An encoder with its own bearings hangs on a motor shaft's tail. The tail may move sideways by 0.04 mm as it turns. This part ties the encoder's body to the motor's bracket: the body must follow the tail, yet not turn.

- Bracket: two feet with M3 threads, 31.5 mm left and right of the axis.
- Body: two pads with M2.5 threads, 22 mm above and below it, 0.3 mm further back than the feet.
- A shaft with a circlip, 18.1 mm across, turns in the middle.
- The chamber is 70 mm across.

Side force on the encoder's bearings should stay below 5 N. Their drag, up to 0.005 N m, may turn the body by no more than 3 millionths of a radian. The part also earths the body. It runs at up to 110 °C, and we need 12,000 a year.

Drag and angle ask for at least 0.005 / 0.000003 = 1,700 N m/rad about the axis, with little stiffness sideways. A flat sheet with leaves cut in it does both, and one stamping from hard 301 strip, 0.3 mm thick, is the whole part. It fills the 0.3 mm step between feet and pads without bending.

A stiff plate, 52 × 45 mm, sits between two crossed pairs of leaves, each 1 mm wide. The feet hang from the middle of two upright leaves, cut free by 34 mm slots, which give way left and right. The pads hang from two level leaves beside 41 mm slots, which give way up and down. I estimate 73 and 40 N/mm, so 0.04 mm costs at most 3 N, and 2,400 N m/rad against turning; both are to be tested.

A 20 mm hole clears the circlip. The tabs' roots are rounded to 0.6 mm against cracks.

The part in FreeCAD (millimetres):

```python
"""Encoder spring. A stiff plate between two crossed pairs of leaves: the encoder follows the shaft's tail sideways (73 and 40 N/mm) and lengthways, but cannot turn (2400 N m/rad)."""

import math
import FreeCAD as App
import Part
from FreeCAD import Vector

CLEAR = {2.5: 2.9, 3: 3.4, 4: 4.3, 8: 9}
SPRING_T = 0.3
SPRING_SPAN = 63
SPRING_FIX = 44
SPRING_W, SPRING_ID, SPRING_TAB = 51, 20, 6.5
LEAF_W, LEAF_SLOT, LEAF_L = 1, 1.5, (34, 41)  # along the feet and along the pads


def polar(radius, angle):
    return radius * math.cos(math.radians(angle)), radius * math.sin(math.radians(angle))


def circle_of(pcd, count, first):
    return [polar(pcd / 2, first + k * 360 / count) for k in range(count)]


def plate(length, width):
    return Part.makeBox(length, width, SPRING_T, Vector(-length / 2, -width / 2, 0))


def disc(radius, x=0, y=0):
    return Part.makeCylinder(radius, SPRING_T, Vector(x, y, 0))


def extruded(*curves):
    wire = Part.Wire([c.toShape() for c in curves])
    return Part.Face(wire).extrude(Vector(0, 0, SPRING_T))


def slot(length, width):
    r = width / 2
    x = length / 2 - r
    return extruded(
        Part.LineSegment(Vector(-x, -r, 0), Vector(x, -r, 0)),
        Part.Arc(Vector(x, -r, 0), Vector(x + r, 0, 0), Vector(x, r, 0)),
        Part.LineSegment(Vector(x, r, 0), Vector(-x, r, 0)),
        Part.Arc(Vector(-x, r, 0), Vector(-x - r, 0, 0), Vector(-x, -r, 0)),
    )


def tab(x0, x1, r):
    return extruded(
        Part.LineSegment(Vector(x0, -r, 0), Vector(x1, -r, 0)),
        Part.Arc(Vector(x1, -r, 0), Vector(x1 + r, 0, 0), Vector(x1, r, 0)),
        Part.LineSegment(Vector(x1, r, 0), Vector(x0, r, 0)),
        Part.LineSegment(Vector(x0, r, 0), Vector(x0, -r, 0)),
    )


SPRING_FEET = circle_of(SPRING_SPAN, 2, 0)
SPRING_PADS = circle_of(SPRING_FIX, 2, 90)

spring = plate(SPRING_W + LEAF_W, SPRING_FIX + LEAF_W)
spring = spring.makeFillet(2.5, [e for e in spring.Edges if e.BoundBox.ZLength > SPRING_T / 2])

side_slot = slot(LEAF_L[0], LEAF_SLOT).rotated(Vector(0, 0, 0), Vector(0, 0, 1), 90)
end_slot = slot(LEAF_L[1], LEAF_SLOT)
for side in (1, -1):
    spring = spring.cut(side_slot.translated(Vector(side * (SPRING_W - LEAF_W - LEAF_SLOT) / 2, 0, 0)))
    spring = spring.cut(end_slot.translated(Vector(0, side * (SPRING_FIX - LEAF_W - LEAF_SLOT) / 2, 0)))

for x, y in SPRING_PADS:
    spring = spring.cut(disc(SPRING_TAB / 2 + LEAF_SLOT, x, y))
    pad = disc(SPRING_TAB / 2, x, y).fuse(plate(2 * SPRING_TAB, LEAF_W).translated(Vector(x, y, 0)))
    spring = spring.fuse(pad)

foot = tab(SPRING_W / 2, SPRING_SPAN / 2, SPRING_TAB / 2)
for angle in (0, 180):
    spring = spring.fuse(foot.rotated(Vector(0, 0, 0), Vector(0, 0, 1), angle))

for x, y in SPRING_PADS:
    spring = spring.cut(disc(CLEAR[2.5] / 2, x, y))
for x, y in SPRING_FEET:
    spring = spring.cut(disc(CLEAR[3] / 2, x, y))
spring = spring.cut(disc(SPRING_ID / 2)).removeSplitter()

roots = [((SPRING_W + LEAF_W) / 2, SPRING_TAB / 2), *[(SPRING_TAB / 2, (SPRING_FIX + side * LEAF_W) / 2) for side in (1, -1)]]
corners = [
    e for e in spring.Edges
    if e.BoundBox.ZLength > SPRING_T / 2
    and any(math.dist((abs(e.CenterOfMass.x), abs(e.CenterOfMass.y)), root) < 0.1 for root in roots)
]
spring = spring.makeFillet(0.6, corners)

result = spring
Part.show(result)
```
